This part keeps rain and dust out of the seam between the hull and lid of a small aircraft. Coordinates are in plan from the aircraft's centre. The hull's rim is flat and 2.5 mm wide. Its outer edge runs straight between (125, 45), (131.5, 83.7), (58.1, 161) and their mirror images in the other three quadrants. The corners are sharp at the first point, 3.5 mm in radius at the second and 18 mm at the third. On each slanting side, between the second and third points, an arm's bracket fills a 43 mm gap in the rim. The bracket's top is flat there and level with the rim, and foam closes the 1.3 mm slot on each side of it.

The lid's edge follows the same outer line and is 2.2 mm wide. Hard stops hold it 1.3 mm above the rim. Ribs on the lid come down 2.8 mm inside the outer line. The lid is thin plastic between its screws, so it must not be pushed up hard. It is opened for service and closed again, at −20 to +40 °C. We need 1,000 a year.

The gap is fixed at 1.3 mm by the stops, so the free thickness sets the squeeze. Closed-cell foam 2 mm thick is pressed by 0.7 mm, or 35%. It keeps water out of its cells and pushes back far more softly than solid rubber, which suits a thin lid.

The ring is one closed piece, without a joint to leak. Its outer edge lies 0.2 mm inside the hull's, so it does not show or catch. Its inner edge lies 2.6 mm in, just past the rim and still clear of the lid's ribs. That makes a band 2.4 mm wide, of which the lid's edge covers 2.0 mm.

Left loose, so slender a ring has nothing to hold it in place when the lid is opened and closed, and a shift of more than 0.2 mm brings it out past the hull's edge. So the foam is bought with acrylic adhesive over the whole of its upper face, which holds from −20 to +40 °C. The ring sticks to the lid's edge and lifts off with it. A jig that fits round the lid's edge keeps the ring 0.2 mm inside it while the two are pressed together, as soft foam can't be placed so closely by hand.

It is laser-cut from the self-adhesive sheet, as so narrow a band is too fine for our steel-rule dies. The sheet left inside the ring is large enough for smaller gaskets that are stuck on too.

CAD program (FreeCAD, mm):

```python
"""Lid gasket, drawn at its free thickness. Lies in the seam, where the lid's hard stops set its squeeze.

The upper face is self-adhesive and sticks to the lid's edge.

x and y run from the aircraft's centre; z runs up from the ground, so the underside lies at the rim's height, 436.5.
"""

import math
import FreeCAD as App
import Part
from FreeCAD import Vector

ARM_ANGLE = 43.5
FOAM_T = 2
BELLY_Z, CHINE_Z, RIM_Z = 313, 405, 436.5
HULL_ROWS = [(BELLY_Z, 135, 134, 62, 61, 6), (CHINE_Z, 160.5, 152.5, 131, 124.5, 18), (RIM_Z, 161, 153, 131.5, 125, 18)]
WAIST_Y, CORNER_R = 45, 3.5
HULL_WALL = 2.5


def between(rows, z):
    """The row at height z, on the straight line through two rows."""
    low, high = rows
    return tuple(a + (b - a) * (z - low[0]) / (high[0] - low[0]) for a, b in zip(low, high))


def plan(z, nose, face, side, waist, radius, corner=CORNER_R):
    """The fuselage's outline at one height, as a slab of the foam's thickness."""
    c, s = math.cos(math.radians(ARM_ANGLE)), math.sin(math.radians(ARM_ANGLE))
    quarter = [(waist, WAIST_Y), (side, (face - side * c) / s), ((face - nose * s) / c, nose)]
    half = quarter + [(-x, y) for x, y in reversed(quarter)]
    points = [Vector(x, y, z) for x, y in half + [(-x, -y) for x, y in half]]
    slab = Part.Face(Part.makePolygon(points + points[:1])).extrude(Vector(0, 0, FOAM_T))
    upright = [e for e in slab.Edges if e.BoundBox.ZLength > FOAM_T / 2]
    slab = slab.makeFillet(radius, [e for e in upright if abs(abs(e.CenterOfMass.y) - nose) < 1e-4])
    upright = [e for e in slab.Edges if e.BoundBox.ZLength > FOAM_T / 2]
    return slab.makeFillet(corner, [e for e in upright if abs(abs(e.CenterOfMass.x) - side) < 1e-4])


def inside(rows, z, inset):
    """The outline at height z, set in square to the walls that run through two rows."""
    low, high = rows
    sizes = [v - inset * math.hypot(1, (b - a) / (high[0] - low[0])) for v, a, b in zip(between(rows, z)[1:5], low[1:5], high[1:5])]
    return plan(z, *sizes, between(rows, z)[5] - inset, CORNER_R - inset)


outer, inner = inside(HULL_ROWS[1:], RIM_Z, 0.2), inside(HULL_ROWS[1:], RIM_Z, HULL_WALL + 0.1)

result = outer.cut(inner)
Part.show(result)
```
